- The moving half of a cargo hook: it carries the sling, then swings down 95° to drop it.
- Datum: its 6 mm pivot pin; x toward the fixed post, z up, depth from the frame's face. Free depth: 15 mm.
- A bush on the pin needs an 8 mm seat.
- The post begins at x = 42.5. Its fork is 4.5 mm wide at depth 8.5; the fork's root is at z = -21.8.
- A 12 mm roller, 6.6 mm wide, on a 4 mm pin at (6, 27), depth 8.5, takes the latch thrust.
- An opening spring, 14.4 mm across, lies round the pivot up to depth 5.5 and presses toward +x at (6.3, 10.6).
- A urethane bumper, 8 mm across, at (-6.1, 11.1), depth 0 to 14, stops the jaw at 95°. It meets the side that faces -x when shut, at (-6.5, -7).
- A switch senses the shut jaw: its plunger, at depth 1.1 to 4.2, is pressed toward -x by the tail at (-0.3, 27).
- Load: 785 N on the bar at up to x = 41.5; 1.18 kN at the roller.
- Takes cord to 20 mm webbing and must shed it from anywhere on the bar.
- Wet, gritty, ungreased. 1,800 a year.

Grit, wear and a latch thrust of 1.18 kN call for a stainless steel that hardens. The jaw is milled from 420 as a flat 12 mm piece, hardened to 48 HRC, and its bores are ground afterwards.

The bar is 10.3 mm high, with a 29.5 mm throat up to the post. Its inner edges are chamfered 0.8 mm to spare the webbing. A tongue 3.8 mm thick enters the fork with 0.35 mm on either side, which closes the throat and steadies the tip sideways.

The tail above the pivot is one of the tightest sections, because the spring's recess leaves 9 mm of thickness over half its width. Taken as 9 mm throughout, bending is 1.18 kN x 18.4 mm on 9 x 10.3 mm, about 140 MPa.

The bar's heel lies 17 mm beside the pivot and 22.7 mm below it. A sling resting there tips the freed jaw by 37°, so it slides off. The roller runs in a 7 mm slot.

The model, in CadQuery:

```python
"""Jaw, shut. The pivot is at x = -27, z = 33, and the frame's face at y = -5.5; depth runs toward -y."""

from math import acos, cos, radians, sin, tan
import cadquery as cq

PIN_PRESS = 0.02
BODY_W = 83
BODY_TOP = 94
HOOK_HALF, HOOK_BACK, HOOK_FRONT, BAR_H, POST_X, TIP_X, TIP_T, TIP_GAP = 24.5, 8, 20, 10.3, 15.5, 23, 3.8, 1
HOOK_MID = (HOOK_BACK + HOOK_FRONT) / 2
JAW_AT = (-27, 33)
ROLLER_AT = (-21, 60)
HEAD_BACK = 11
JAW_FILLET = 0.5
TAIL_BACK = -27.3
THROAT_X = -14
THROAT_R = 4
THROAT_TOP = 28
THROAT_EDGE = 0.8
JAW = [(-HOOK_HALF, 0, 4), (TIP_X, 0, 1), (TIP_X, BAR_H, 0.5), (THROAT_X, BAR_H, THROAT_R), (THROAT_X, 36, 20), (-17.5, 50, 10),
       (-16.5, 64, 4), (TAIL_BACK, 64, 2), (TAIL_BACK, 56, 2), (-25.5, 53, 3), (-25.5, 41, 3), (-33.5, 39, 5.5), (-33.5, 23.5, 1),
       (-HOOK_HALF, 23.5, 3)]
ROLLER_SLOT = 7
ROLLER_FLOOR = 53.3
ROLLER_PIN = 4
BUSH_SEAT = 8
WIRE = 0.9
COIL_R = 6.75
JAW_LEG_ANGLES = (120, 365)
JAW_LEGS = (21, 10)


def outline(work, points):
    """A closed wire on a workplane through corners (u, v) or (u, v, radius)."""
    corners = []
    for before, here, after in zip(points[-1:] + points[:-1], points, points[1:] + points[:1]):
        p = cq.Vector(*here[:2])
        if len(here) == 2:
            corners.append([p])
            continue
        a, b = (cq.Vector(*before[:2]) - p).normalized(), (cq.Vector(*after[:2]) - p).normalized()
        half, r = acos(a.dot(b)) / 2, here[2]
        corners.append([p + a * (r / tan(half)), p + (a + b).normalized() * (r / sin(half) - r), p + b * (r / tan(half))])
    for i, corner in enumerate(corners):
        start, *arc = [(p.x, p.y) for p in corner]
        work = work.lineTo(*start) if i else work.moveTo(*start)
        if arc:
            work = work.threePointArc(*arc)
    return work.close()


def depth(d):
    """An upright workplane at y = -d, facing -y."""
    return cq.Workplane("XZ", origin=(0, -d, 0))


def box(u0, u1, v0, v1, r):
    return [(u0, v0, r), (u1, v0, r), (u1, v1, r), (u0, v1, r)]


def polar(r, angle, about=(0, 0)):
    return about[0] + r * cos(radians(angle)), about[1] + r * sin(radians(angle))


def beside_leg(pivot, angle, along, outward):
    """A place beside the leg that leaves a latch spring's coil at the angle; along counts anticlockwise."""
    return polar(along, angle + 90, polar(COIL_R + WIRE / 2 + outward, angle, pivot))


def throat(grown=0):
    return box(THROAT_X - grown, 2 * TIP_X, BAR_H - grown, THROAT_TOP + grown, THROAT_R + grown)


def spring_room():
    """In the jaw's back; the tip of the spring's short leg presses on its wall"""
    tip, lean = beside_leg(JAW_AT, JAW_LEG_ANGLES[1], JAW_LEGS[1], 0), JAW_LEG_ANGLES[1] + 93
    return [(-40, 26), (-33, 18), (*polar(-16, lean, tip), 5), (*polar(3, lean, tip), 3), (-30, 50), (-40, 50)]


jaw = outline(depth(HOOK_BACK), JAW).extrude(HOOK_FRONT - HOOK_BACK)
room = outline(depth(HOOK_BACK), spring_room()).extrude(HEAD_BACK - HOOK_BACK)
jaw = jaw.cut(room.faces("<Y").edges().fillet(JAW_FILLET))
for face, inward in ((HOOK_BACK, THROAT_EDGE), (HOOK_FRONT, -THROAT_EDGE)):  # chamfers where the sling lies
    wide = outline(depth(face), throat(THROAT_EDGE)).val()
    narrow = outline(depth(face + inward), throat()).val()
    jaw = jaw.cut(cq.Workplane(obj=cq.Solid.makeLoft([wide, narrow], True)))
for s in (-1, 1):  # the tongue that enters the post
    cheek = box(POST_X - TIP_GAP, HOOK_HALF, s * TIP_T / 2 - HOOK_MID, s * BAR_H - HOOK_MID, JAW_FILLET)
    jaw = jaw.cut(outline(cq.Workplane("XY"), cheek).extrude(BAR_H))
slot = box(-HOOK_MID - ROLLER_SLOT / 2, ROLLER_SLOT / 2 - HOOK_MID, ROLLER_FLOOR, BODY_TOP, JAW_FILLET)  # for the roller
jaw = jaw.cut(outline(cq.Workplane("YZ"), slot).extrude(BODY_W, both=True))
jaw = jaw.cut(depth(HOOK_BACK).moveTo(*JAW_AT).circle(BUSH_SEAT / 2).extrude(HOOK_FRONT))
jaw = jaw.cut(depth(HOOK_BACK).moveTo(*ROLLER_AT).circle((ROLLER_PIN - PIN_PRESS) / 2).extrude(HOOK_FRONT))

result = jaw
```
